Across the discharge end of a cable stripper runs a 25 mm shaft at 382 rpm. Anyone standing there must be kept from touching it. The cover may come off only with a tool.

The shaft lies 36.5 mm in front of the stand's flat face. Take its axis as datum for heights. Two pillow blocks, 460 mm apart between centres, stand 71 mm out from that face and reach 70 mm above and below the axis. The stand has M6 clearance holes in line with the blocks' centres, 90 mm above and below the axis, and its top edge is at 105 mm. Sheet walls stand at both ends, 500 mm apart; the far one is rounded off at the front.

People will lean on the cover. The shed is dusty and unheated. The stand behind the shaft is open and isn't part of this job. 500 a year.

A hat section suits the job: one sheet with four parallel folds and two short ones across the far end, which needs no welding and no press tool. I use 1.5 mm DC01, laser cut, folded and powder coated. The deep folds make it stiff over its length when someone leans on it.

Inside it is 80.5 mm deep and 147 mm high. That clears the pillow blocks by 9.5 mm at the front and 3.5 mm above and below. It is 498 mm long. At 500 mm it would have no play between the sheet walls, and the coating would make it bind. The 1 mm gap at each end lets no finger in.

Flanges 27 mm high lie flat on the stand and end 3 mm below its top edge. They have four 6.6 mm holes, 460 x 180 mm apart, for M6 screws that need a tool. 

The cover shuts off the front, top and bottom of the space before the stand. The shaft can still be reached through the open stand, so the cover alone doesn't keep people from it. With plain ends, fingers would also fit past the far wall at the front corners. The gaps there would be about 48 mm deep and 40 mm high at the top, and 28 by 20 mm at the bottom.

So the cover has two flaps at the far end, folded inward from its top and bottom, 50 and 30 mm high. Each runs from 25 mm off the stand's face to 3.5 mm short of the front wall, a slot too narrow for a finger. That closes both corners with a lap of about 8 mm on the far wall, and clears the shaft by 12.5 mm and the pillow block's 15 mm thick foot by 10 mm. The flaps are folded before the two long folds at the front, whose punch must end short of them.

CAD program (FreeCAD, mm):

```python
"""Countershaft cover."""

import FreeCAD as App
import Part
from FreeCAD import Vector

ANGLE = 40
STAND_FRONT = 240
STAND_Y = 250
LEG_Y = STAND_Y - ANGLE / 2
THIN_SHEET = 1.5
CORNER_R = 3
CLEARANCE = {4: 4.5, 5: 5.5, 6: 6.6, 8: 9, 10: 11, 12: 13.5}
HAT_X, HAT_H, HAT_TAB = 322, 150, 27  # the countershaft's cover
HAT_SCREW = HAT_H / 2 + 15
HAT_PLAY = 1  # at each end, to the sheet walls
FLAP_X, FLAP_W, TOP_FLAP, LOW_FLAP = 25, 52, 50, 30  # close the corners beside the far wall's rounded front
Z = Vector(0, 0, 1)


def folded(points, t):
    """Section of folded sheet: one face runs through points, the metal lies to its left, the inside radius is t."""
    points = [Vector(x, y, 0) for x, y in points]
    normals = [Z.cross(b - a).normalize() for a, b in zip(points, points[1:])]
    first, last = points[0] + normals[0] * t, points[-1] + normals[-1] * t
    right, left = [], []  # the bends' arcs on either face, each as three points
    for p, m, n in zip(points[1:-1], normals, normals[1:]):
        turn = 1 if m.cross(n).z > 0 else -1
        r_right, r_left = (2 * t, t) if turn > 0 else (t, 2 * t)
        centre = p + (m + n) * (turn * r_right / (1 + m.dot(n)))
        directions = [m, (m + n).normalize(), n]
        right.append([centre - d * (turn * r_right) for d in directions])
        left.append([centre - d * (turn * r_left) for d in directions])
    edges = [Part.makeLine(points[0], first), Part.makeLine(points[-1], last)]
    for start, arcs, end in ((points[0], right, points[-1]), (first, left, last)):
        for a, b, c in arcs:
            edges += [Part.makeLine(start, a), Part.Arc(a, b, c).toShape()]
            start = c
        edges.append(Part.makeLine(start, end))
    return Part.Face(Part.Wire(Part.sortEdges(edges)[0]))


def sheet_edges(piece, t):
    """The edges across the sheet's thickness: the corners of its blank."""
    return [e for e in piece.Edges if isinstance(e.Curve, Part.Line) and abs(e.Length - t) < 0.001]


deep, half = HAT_X - STAND_FRONT - THIN_SHEET, HAT_H / 2 - THIN_SHEET
edge = HAT_H / 2 + HAT_TAB
end = STAND_Y - HAT_PLAY
section = folded([(0, edge), (0, half), (deep, half), (deep, -half), (0, -half), (0, -edge)], THIN_SHEET)
section.Placement = App.Placement(Vector(0, -end, 0), App.Rotation(Vector(1, 0, 0), 90))
cover = section.extrude(Vector(0, 2 * end, 0))
corners = [e for e in sheet_edges(cover, THIN_SHEET) if abs(abs(e.CenterOfMass.z) - edge) < 0.001]
cover = cover.makeFillet(CORNER_R, corners)

# The flaps at the far end, with a bend relief on each side
root, inside = end - 4 * THIN_SHEET, end - THIN_SHEET
cover = cover.cut(Part.makeBox(FLAP_W + 2 * THIN_SHEET, 4 * THIN_SHEET + 1, HAT_H + 2, Vector(FLAP_X - THIN_SHEET, root, -HAT_H / 2 - 1)))
for points in (
    [(root, half), (inside, half), (inside, HAT_H / 2 - TOP_FLAP)],
    [(inside, LOW_FLAP - HAT_H / 2), (inside, -half), (root, -half)],
):
    section = folded(points, THIN_SHEET)
    section.Placement = App.Placement(Vector(FLAP_X, 0, 0), App.Rotation(Vector(1, 1, 1), 120))  # stands across x
    flap = section.extrude(Vector(FLAP_W, 0, 0))
    free = [e for e in sheet_edges(flap, THIN_SHEET) if abs(e.CenterOfMass.z) < half]
    cover = cover.fuse(flap.makeFillet(CORNER_R, free))
cover = cover.removeSplitter()
holes = [
    Part.makeCylinder(CLEARANCE[6] / 2, THIN_SHEET + 2, Vector(-1, y, z), Vector(1, 0, 0))
    for y in (-LEG_Y, LEG_Y)
    for z in (-HAT_SCREW, HAT_SCREW)
]
cover = cover.cut(holes)

result = cover
Part.show(result)
```
